Inside a handcuff's lock, a hollow key needs something to turn about. Datum: the rear plate's inner face, z = 0, with z toward the keyhole.
- The rear plate is 2 mm thick and hardened, with a 2.4 mm hole. Up to 1 mm may stand out behind it, the height of the rivet heads there.
- The key's barrel is 3 to 3.5 mm outside, with a 2 mm bore 5.5 mm deep. Its bit runs 2.5 mm back from the mouth and must work on a lever lying from z = 0.2 to 4.0.
- The front plate's outer face is at z = 6.2; nothing may stand beyond it.
- The key lifts the lever against a spring of about 7 N.
- 200,000 a year, fixed for good before the lock is filled.

A 1.8 mm post leaves 0.2 mm of play in the key's bore. It ends at z = 5.6, 0.6 mm below the front face, with a 0.5 mm rounded tip so that the barrel finds it.

The collar, 3.4 mm across and 0.6 mm high, does two things. It seats the post on the plate, and it stops the key's mouth so that the bit works from z = 0.6 to 3.1, inside the lever's thickness. Above it stand 5.0 mm of post, so the 5.5 mm bore never bottoms.

The piece is cold headed from bolt steel 23MnB4 and nickel plated. Extruding the thin post work-hardens it, while the 2.4 mm tail stays soft. The tail passes through the plate and is staked to a 3.4 mm head, 0.6 mm high.

CAD program (FreeCAD, mm):

```python
"""Key post. Stands on the rear plate's inner face, z = 0."""

import math

import FreeCAD as App
import Part
from FreeCAD import Vector

PLATE_T = 2
END_R = 0.5
POST_D, POST_H = 1.8, 5.6
POST_TAIL, POST_COLLAR, POST_COLLAR_H = 2.4, 3.4, 0.6


def end_arc(x, z, start, end):
    """Quarter round of END_R about (x, z), angles in degrees."""
    points = []
    for angle in (start, (start + end) / 2, end):
        a = math.radians(angle)
        points.append(Vector(x + END_R * math.cos(a), 0, z + END_R * math.sin(a)))
    return Part.Arc(*points).toShape()


# staked end
staked_round = end_arc(POST_COLLAR / 2 - END_R, -PLATE_T - POST_COLLAR_H + END_R, -90, 0)
side = Part.makePolygon([
    Vector(POST_COLLAR / 2, 0, -PLATE_T - POST_COLLAR_H + END_R),
    Vector(POST_COLLAR / 2, 0, -PLATE_T),
    Vector(POST_TAIL / 2, 0, -PLATE_T),
    Vector(POST_TAIL / 2, 0, 0),
    Vector(POST_COLLAR / 2, 0, 0),
    Vector(POST_COLLAR / 2, 0, POST_COLLAR_H),
    Vector(POST_D / 2, 0, POST_COLLAR_H),
    Vector(POST_D / 2, 0, POST_H - END_R),
])
top_round = end_arc(POST_D / 2 - END_R, POST_H - END_R, 0, 90)
core = Part.makePolygon([
    Vector(POST_D / 2 - END_R, 0, POST_H),
    Vector(0, 0, POST_H),
    Vector(0, 0, -PLATE_T - POST_COLLAR_H),
    Vector(POST_COLLAR / 2 - END_R, 0, -PLATE_T - POST_COLLAR_H),
])

profile = Part.Wire([staked_round] + side.Edges + [top_round] + core.Edges)
post = Part.Face(profile).revolve(Vector(0, 0, 0), Vector(0, 0, 1), 360)

result = post
Part.show(result)
```
